Below an exoskeleton's knee, two 4 mm steel cheeks stand 11.6 mm apart and run down into a box tube of 25 x 20 mm inside, which begins 62 mm below the knee axis. This part fills the space between the cheeks and ties them to the tube.

All heights are below the knee axis. The cheeks have 6 mm dowel holes at 72 and 115 mm, M5 screw places at 106, 126 and 146 mm, all on the centre line; the outer cheek alone has an M3 screw place at 55.5 mm, 4 mm forward. At 152 mm the part must stop a sliding bar that comes up the tube. A small crank turns between the cheeks about a shaft at 36 mm, 1 mm forward; its eye, of 5.5 mm radius, swings at 7 mm radius and must come to rest pointing forward, 6.5 degrees above level. A 5 mm pin at 47 mm, 3 mm to the rear, must stay clear. Seated, the knee passes 125 N m into the tube. 120 a year.

The knee's 125 N m enter the tube as a couple over the 90 mm that the cheeks reach into it, about 1.4 kN at each end. A solid spacer lets cheeks and tube act as one. At that load 6061-T6 is ample, and much lighter than a third layer of steel.

The block is 11.6 mm thick and 24.6 mm wide, which leaves 0.2 mm a side in the tube. Its square lower end, at 152 mm, stops the bar.

The top does a second job. At the front it rises to a ledge 41 mm below the axis, sloped to lie flat along the crank's eye, so the crank needs no second stop pin. At the rear it stays down at 51 mm, clear of the fixed pin.

Dowel holes are reamed, and the screw holes are threaded here, so no nuts are needed inside the tube. A 14 x 20 mm window saves weight. All of it is one profile, milled from flat bar.

The part in FreeCAD (millimetres):

```python
"""Knee block."""

import FreeCAD as App
import Part
from FreeCAD import Vector
from math import asin, cos, degrees, radians, sin, tan

PLAY = 0.1
LEAD = 0.3
CHEEK_GAP = 11.6
SWITCH_AT, SLOT_SLOPE, SLOT_OFFSET, CRANK_R, LINK_LENGTH, PAST_CENTRE = (-1, -36), -21, 3.5, 7, 21, 15
CRANK_EYE_R = 5.5
CRANK_STOP_D, CRANK_STOP_ANGLE = 5, -75
CHEEK_SCREW_AT, KNEE_DOWEL_YS, TAIL_WINDOW = (-4, -55.5), (-72, -115), ((0, -86), (0, -92), 14)
TUBE_W = 30
TUBE_WALL = 2.5
TAIL_HALF, TAIL_END = TUBE_W / 2 - TUBE_WALL - 2 * PLAY, -152
CUFF_SCREW_DY = 10
LEFT_CUFF, RIGHT_CUFF = -136, -116


def polar(r, angle, centre=(0, 0)):
    return centre[0] + r * cos(radians(angle)), centre[1] + r * sin(radians(angle))


def outline(corners):
    """A face through corners (x, y, radius)."""
    points, ends = [Vector(x, y, 0) for x, y, r in corners], []
    for k, (x, y, r) in enumerate(corners):
        here = points[k]
        if not r:
            ends.append((here, None, here))
            continue
        a = (points[k - 1] - here).normalize()
        b = (points[(k + 1) % len(points)] - here).normalize()
        half = a.getAngle(b) / 2
        middle = here + (a + b).normalize() * (r / sin(half) - r)
        ends.append((here + a * (r / tan(half)), middle, here + b * (r / tan(half))))
    edges = []
    for (start, middle, end), following in zip(ends, ends[1:] + ends[:1]):
        if middle is not None:
            edges.append(Part.Arc(start, middle, end).toShape())
        edges.append(Part.LineSegment(end, following[0]).toShape())
    return Part.Face(Part.Wire(edges))


def layer(face, z0, z1):
    """Extrudes a section between two heights."""
    return face.translated(Vector(0, 0, z0)).extrude(Vector(0, 0, z1 - z0))


DOWN = Vector(0, 0, -1)


def drill(shape, at, d, depth, way=DOWN, lead=0.0):
    shape = shape.cut(Part.makeCylinder(d / 2, depth, at, way))
    if lead:
        shape = shape.cut(Part.makeCone(d / 2 + lead, d / 2, lead, at, way))
    return shape


def seat(shape, at, d, depth, way=DOWN, lead=LEAD):
    """A reamed through bore with a lead-in at both ends."""
    shape = drill(shape, at, d, depth, way, lead)
    return shape.cut(Part.makeCone(d / 2 + lead, d / 2, lead, at + way * depth, way * -1))


def slot(a, b, width):
    a, b = Vector(*a), Vector(*b)
    along = (b - a).normalize() * (width / 2)
    side = Vector(-along.y, along.x, 0)
    return Part.Face(Part.Wire([
        Part.LineSegment(a - side, b - side).toShape(),
        Part.Arc(b - side, b + along, b + side).toShape(),
        Part.LineSegment(b + side, a + side).toShape(),
        Part.Arc(a + side, a - along, a - side).toShape(),
    ]))


LOW_ANGLE = SLOT_SLOPE + 180 + degrees(asin(SLOT_OFFSET / (LINK_LENGTH - CRANK_R)))
HIGH_ANGLE = SLOT_SLOPE + degrees(asin(SLOT_OFFSET / (LINK_LENGTH + CRANK_R))) - PAST_CENTRE
CRANK_STOP_AT = polar(CRANK_EYE_R + CRANK_STOP_D / 2, HIGH_ANGLE + CRANK_STOP_ANGLE, polar(CRANK_R, HIGH_ANGLE, SWITCH_AT))
CUFF_SCREW_YS = sorted({y + k * CUFF_SCREW_DY for y in (LEFT_CUFF, RIGHT_CUFF) for k in (-1, 1)})  # for the M5 screws that hold a shin cuff on the outside of the tube: three holes give it two heights

near, far = (polar(CRANK_EYE_R, LOW_ANGLE + 90, polar(r, LOW_ANGLE, SWITCH_AT)) for r in (CRANK_R - 3, CRANK_R + 3))
top = CRANK_STOP_AT[1] - CRANK_STOP_D + 1
block = layer(outline([(-TAIL_HALF, TAIL_END, 2), (TAIL_HALF, TAIL_END, 2), (TAIL_HALF, top, 1.5), (SWITCH_AT[0], top, 5.5), (*near, 1), (*far, 0), (-TAIL_HALF, far[1] - 1, 0)]), -CHEEK_GAP / 2, CHEEK_GAP / 2)
block = block.cut(layer(slot(*TAIL_WINDOW), -CHEEK_GAP / 2, CHEEK_GAP / 2))
block = drill(block, Vector(*CHEEK_SCREW_AT, CHEEK_GAP / 2), 3, CHEEK_GAP)
for y in KNEE_DOWEL_YS:
    block = seat(block, Vector(0, y, CHEEK_GAP / 2), 6, CHEEK_GAP)
for y in CUFF_SCREW_YS:
    block = drill(block, Vector(0, y, CHEEK_GAP / 2), 5, CHEEK_GAP)

result = block
Part.show(result)
```
